- Guides and locks a sliding mast on the inside of an easel box's lid.
- Mast: 22 x 8 mm, running along the lid's middle, flat against the lid panel. It must slide freely after lacquering, and pull right out.
- Lock: an M5 thumb screw, square to the panel, 40 mm from the lid's front face, pressing the mast on the panel with about 300 N.
- Front rail: 10 mm thick, its inner face meets the block. It has an opening 26 mm wide in the middle.
- Stowed, the mast's head is 24 mm wide and fills the first 16 mm behind the lid's front face, over the full depth of the lid.
- Panel: 3 mm thick, with holes for two 3 mm screws, 21 mm each side of the middle and 25 mm behind the rail.
- Depth inside the lid: 27 mm, with painting materials below.
- 20,000 a year.

The screw's reaction tries to push this block off the panel, so it needs broad feet and a stiff bridge. It is a beech block, 60 x 50 x 16 mm, with a channel 23 mm wide and 8.5 mm deep. That gives the mast 0.5 mm of play on each side and in depth. About 1800 mm² of feet is left for glue: 300 N gives 0.17 MPa, and two screws in 13 mm deep pilots help.

Wood won't hold an M5 thread that is used daily, so a T-nut goes in from the channel side. The reaction then seats its flange instead of pulling it out. The flange lies in a seat 15.5 mm wide and 1.5 mm deep, below the mast's path, with 6 mm of wood behind it. Bending in the bridge is about 5 to 6 MPa. The grain must run across the channel, along the block's 60 mm: beech bears about 100 MPa that way, but only about 7 MPa across the grain, and a bridge with its grain along the mast could split under the screw.

At the front, a notch 26 mm wide and 7 mm deep carries on the rail's opening, 1 mm more than the stowed head needs. Channel and notch are open-ended, so the router leaves no corner in the way.

The part in FreeCAD (millimetres):

```python
"""Guide block.

The origin is the middle of the face away from the panel, 35 mm behind the lid's
front face. y runs to the back of the lid, z towards the panel.
"""

import FreeCAD as App
import Part
from FreeCAD import Vector

PLAY = 0.5
NOTCH_W = 26
MAST_W = 22
MAST_T = 8
BLOCK_W = 60
BLOCK_L = 50
BLOCK_T = 16
BLOCK_NOTCH = 7
THUMB_Y = 5
CHANNEL_W = MAST_W + 2 * PLAY
CHANNEL_DEEP = MAST_T + PLAY
NUT_HOLE, NUT_SEAT_D, NUT_SEAT_DEEP = 6.2, 15.5, 1.5
BLOCK_SCREW_X = 21
BLOCK_PILOT = (2.1, 13)

BLOCK_PILOTS = [(i * BLOCK_SCREW_X, 0) for i in (1, -1)]

channel = Part.makeBox(
    CHANNEL_W, BLOCK_L, CHANNEL_DEEP,
    Vector(-CHANNEL_W / 2, -BLOCK_L / 2, BLOCK_T - CHANNEL_DEEP),
)
# goes on from the rail's notch, for the stowed head
notch = Part.makeBox(
    NOTCH_W, BLOCK_NOTCH, BLOCK_T, Vector(-NOTCH_W / 2, -BLOCK_L / 2, 0)
)

block = Part.makeBox(
    BLOCK_W, BLOCK_L, BLOCK_T, Vector(-BLOCK_W / 2, -BLOCK_L / 2, 0)
)
block = block.cut(channel).cut(notch)

# seat of the T-nut
seat_z = BLOCK_T - CHANNEL_DEEP - NUT_SEAT_DEEP
block = block.cut(
    Part.makeCylinder(NUT_SEAT_D / 2, NUT_SEAT_DEEP, Vector(0, THUMB_Y, seat_z))
)
block = block.cut(Part.makeCylinder(NUT_HOLE / 2, BLOCK_T, Vector(0, THUMB_Y, 0)))

pilot_d, pilot_deep = BLOCK_PILOT
for x, y in BLOCK_PILOTS:
    block = block.cut(
        Part.makeCylinder(pilot_d / 2, pilot_deep, Vector(x, y, BLOCK_T - pilot_deep))
    )

result = block
Part.show(result)
```
